Design the seal between a sheet steel enclosure door and its cabinet, one per door and 3,000 a year, to keep out dust and hosed water (IP55) indoors. The cabinet's narrow sealing edge forms a 369 x 2130 mm loop with 20 mm corners, centred on the door; with the door shut it stands 3.5 mm behind the powder-coated inner face, which can bow up to 0.8 mm away from it between the eight points that hold the door, and each of those should see about 75 N. Measured from the door's centre, an equipment frame reaches 166 mm sideways and 1,037.5 mm up and down, hinge plates begin at 193.5 mm and the end flanges at 1,081.5 mm, and the shop can't lay a free bead of foam.

A joint anywhere in the loop could leak, so the bead is one closed ring of soft polyurethane foam. Since the shop can't lay it freely, it is foamed in a grooved plate. The coated door, placed by its flanges, is the lid, and the foam bonds to it.

The height is 5.7 mm. Against the 3.5 mm gap that gives a squeeze of 2.2 / 5.7 = 39%, and where the sheet bows 0.8 mm it is still 1.4 / 5.7 = 25%.

The section is trimmed flat at the door's inner face, z = 0, to keep that height. Untrimmed, the circles that round its top would also reach 0.3 mm below its base, into the door, and make it 6.0 mm high in all; a 6.0 mm bead would be squeezed by 2.5 mm instead of 2.2 mm and push harder on the door.

The bead is 10 mm wide, 5 mm to each side of the cabinet's edge. It ends 189.5 mm from the centre, 4 mm short of the hinge plates. Radii of 3 mm leave a flat 4 mm wide on top, and the 20 mm corners follow the edge.

I take 0.12 N/mm for this foam, still to be tested. Over 4,960 mm that is 600 N, or 75 N at each of eight points.

The part in OpenSCAD (millimetres):

```openscad
// Gasket. A jointless, soft bead, foamed in place and drawn unsqueezed. The door's inner face is at z = 0 and its centre at the origin; the cabinet's edge, at z = 3.5, squeezes the bead to 3.5, or to 4.3 where the door bows most.

$fn = 96;

WIDTH = 469;
HEIGHT = 2166;
GASKET_W = 10;
GASKET_H = 5.7;
GASKET_R = 20;
GASKET_LINE = [WIDTH - 100, HEIGHT - 36];
GASKET_FILLET = 3;

eps = 0.01;

// The bead's section, centred on the gasket's line and trimmed flat at the door's inner face
module section() {
    intersection() {
        hull() {
            translate([-GASKET_W / 2, 0])
                square([GASKET_W, GASKET_H - GASKET_FILLET]);
            for (side = [-1, 1])
                translate([side * (GASKET_W / 2 - GASKET_FILLET), GASKET_H - GASKET_FILLET])
                    circle(GASKET_FILLET);
        }
        translate([-GASKET_W / 2, 0])
            square([GASKET_W, GASKET_H]);
    }
}

module corner() {
    rotate_extrude(angle = 90)
        translate([GASKET_R, 0])
            section();
}

// Straight run along y, reaching slightly into the corners
module run(length) {
    rotate([90, 0, 0])
        linear_extrude(length + 2 * eps, center = true)
            section();
}

module gasket() {
    straight = [GASKET_LINE[0] - 2 * GASKET_R, GASKET_LINE[1] - 2 * GASKET_R];

    union() {
        for (side = [-1, 1]) {
            translate([side * GASKET_LINE[0] / 2, 0, 0])
                run(straight[1]);
            translate([0, side * GASKET_LINE[1] / 2, 0])
                rotate([0, 0, 90])
                    run(straight[0]);
        }

        for (c = [[1, 1, 0], [-1, 1, 90], [-1, -1, 180], [1, -1, 270]])
            translate([c[0] * straight[0] / 2, c[1] * straight[1] / 2, 0])
                rotate([0, 0, c[2]])
                    corner();
    }
}

gasket();
```
